The robot's control cabinet is a flat sheet aluminium box, 380 mm deep and 120 mm high, and needs its left end closed. All moving cables leave here, and cooling air comes in.

Measure from the outer lower front corner. Inside, 75 mm from this end, servo modules stand between 160 and 330 mm back; the wiring runs in front of them. Bring out three motor cables through screened M20 glands, which join the cables' screens to the wall (nuts 24 mm across flats), and four thinner cables through M16 glands (20 mm). An 80 mm fan with screws on a 71.5 mm square must blow on the modules, centred 220 mm back and 60 mm up. Outside hang a filter regulator at 315 mm and a dump valve at 278 mm, both 60 mm up. Each has two M4 threads 28 mm apart, level on the regulator and upright on the valve. Factory hall, 300 a year.

Everything here is a hole in a flat wall, so the part is a laser-cut blank of 2 mm aluminium, welded to the box and powder coated with it. Before coating, mask a 30 mm circle round each M20 hole on the inside, so that the gland nuts seat on bare metal; powder there would part the cables' screens from the box. It needs no bends.

The glands go in front of the modules, where the wiring runs. The M20 row is low, 25 mm up, at 54, 87 and 120 mm. The M16 row is 61 mm up, at 54, 82, 110 and 138 mm. With pitches of 33 and 28 mm, about 5 mm stays free between the corners of neighbouring nuts. The last M16 nut ends near 150 mm, short of the modules.

The fan's inlet is seven slots of 62 × 5 mm with 4 mm bars between them, instead of one round opening with a separate finger guard. They give about 2,100 mm² of free area, roughly half the fan's own opening, so cooling needs a test. Fan, regulator and valve are held by M4 screws through 4.5 mm holes.

CAD program (CadQuery, mm):

```python
"""Cabinet gland end. Left end: cable glands, the fan's inlet and the holes for the filter regulator and the dump valve.
x runs back and y up; the outer lower front corner is at x = 135, y = -145, and z = 0 is the outer face."""

import cadquery as cq

CLEAR = {3: 3.4, 4: 4.5, 5: 5.5, 6: 6.6, 8: 9, 12: 13.5}
BEAM_W = 270
CABINET_BACK = 515
CABINET_Z = (-145, -25)
CABINET_T = 2
LID_T = 1.5
PANEL_Z = sum(CABINET_Z) / 2
MOTOR_GLANDS, GLANDS = [(y, -120) for y in (255, 222, 189)], [(y, -84) for y in (189, 217, 245, 273)]
FAN_Y = 355
REGULATOR_Y = 450
DUMP_Y = 413
FAN_HOLES = 71.5
REGULATOR_HOLES = 28
AIR_HOLES = [(REGULATOR_Y + s * REGULATOR_HOLES / 2, PANEL_Z) for s in (-1, 1)] + [(DUMP_Y, PANEL_Z + s * REGULATOR_HOLES / 2) for s in (-1, 1)]


def square(side, x=0, y=0):
    return [(x + i * side / 2, y + j * side / 2) for i in (-1, 1) for j in (-1, 1)]


def cabinet_section():
    low, high = CABINET_Z
    r = 2 * LID_T
    return (
        cq.Workplane("XY")
        .moveTo(BEAM_W / 2, low)
        .lineTo(CABINET_BACK, low)
        .lineTo(CABINET_BACK, high - r)
        .tangentArcPoint((CABINET_BACK - r, high), relative=False)
        .lineTo(BEAM_W / 2, high)
        .close()
    )


end = (
    cabinet_section()
    .pushPoints(GLANDS)
    .circle(16.4 / 2)
    .pushPoints(MOTOR_GLANDS)
    .circle(20.4 / 2)
    .pushPoints(AIR_HOLES + square(FAN_HOLES, FAN_Y, PANEL_Z))
    .circle(CLEAR[4] / 2)
    .center(FAN_Y, PANEL_Z)
    .rarray(1, 9, 1, 7)
    .slot2D(62, 5)
    .extrude(CABINET_T)
)

result = end
```
